Two circuit boards, the autopilot and a power board, hang one below the other in a drone's belly. They need a carrier that floats on soft mounts, to keep the motor's vibration off the sensors.

From the carrier's middle, the four gel mounts are at (±27, ±53) mm. They hang from a deck 10 mm above, and each takes an M3 screw from below. The boards are 66 x 88 mm. Their standoffs stand at (±28.5, ±39.5) and have M3 studs 6 mm long, which screw into the carrier from below.

Carrier and boards go in as one unit through an opening of 72.5 x 122 mm. The set must not twist when a plug is pulled, and every gram counts in this aircraft.

We make 60 a year. The bay is sheltered from rain, and runs from -20 C to well over 40 C near the boards.

The carrier needs threads for the standoffs, stiffness in its plane and little mass. A flat plate of 5052 aluminium does all three. At 3 mm an M3 thread gets six turns, so the studs hold without nuts. They come out 3 mm above the plate, well within the 10 mm up to the deck.

The outline is 70 x 120 mm with 5 mm corners, which passes the opening with about 1 mm to spare on every side. A window of 44 x 96 mm takes out half the plate's mass. It leaves a closed frame, 13 mm wide at the sides and 12 mm at the ends, that still resists twisting. Its corners have 8 mm radii.

The mounts' holes are 3.4 mm, for clearance. The standoffs' holes are drilled and tapped in a jig after laser cutting, as a cut edge makes a poor thread. The plate is then tumbled to take off the burrs. It stays unpainted, as 5052 needs no coat in a sheltered bay.

The part in FreeCAD (millimetres):

```python
"""Avionics tray."""

import FreeCAD as App
import Part
from FreeCAD import Vector

CLEAR_M3 = 3.4
STACK_TRAY = (70, 120, 3)
STACK_WINDOW = (44, 96)
STACK_DAMPERS = [(x, y) for x in (-27, 27) for y in (-53, 53)]
BOARD_HOLES = [(x, y) for x in (-28.5, 28.5) for y in (-39.5, 39.5)]
WINDOW_R = 8


def rounded_block(length, width, height, radius):
    """Block centred on the origin in x and y, with its upright edges rounded."""
    block = Part.makeBox(length, width, height, Vector(-length / 2, -width / 2, 0))
    upright = [e for e in block.Edges if e.BoundBox.ZLength > height / 2]
    return block.makeFillet(radius, upright)


thickness = STACK_TRAY[2]
tray = rounded_block(*STACK_TRAY, 5)
cutters = [rounded_block(*STACK_WINDOW, thickness, WINDOW_R)]
for x, y in STACK_DAMPERS:
    cutters.append(Part.makeCylinder(CLEAR_M3 / 2, thickness, Vector(x, y, 0)))
for x, y in BOARD_HOLES:
    cutters.append(Part.makeCylinder(3 / 2, thickness, Vector(x, y, 0)))  # M3

result = tray.cut(cutters)
Part.show(result)
```
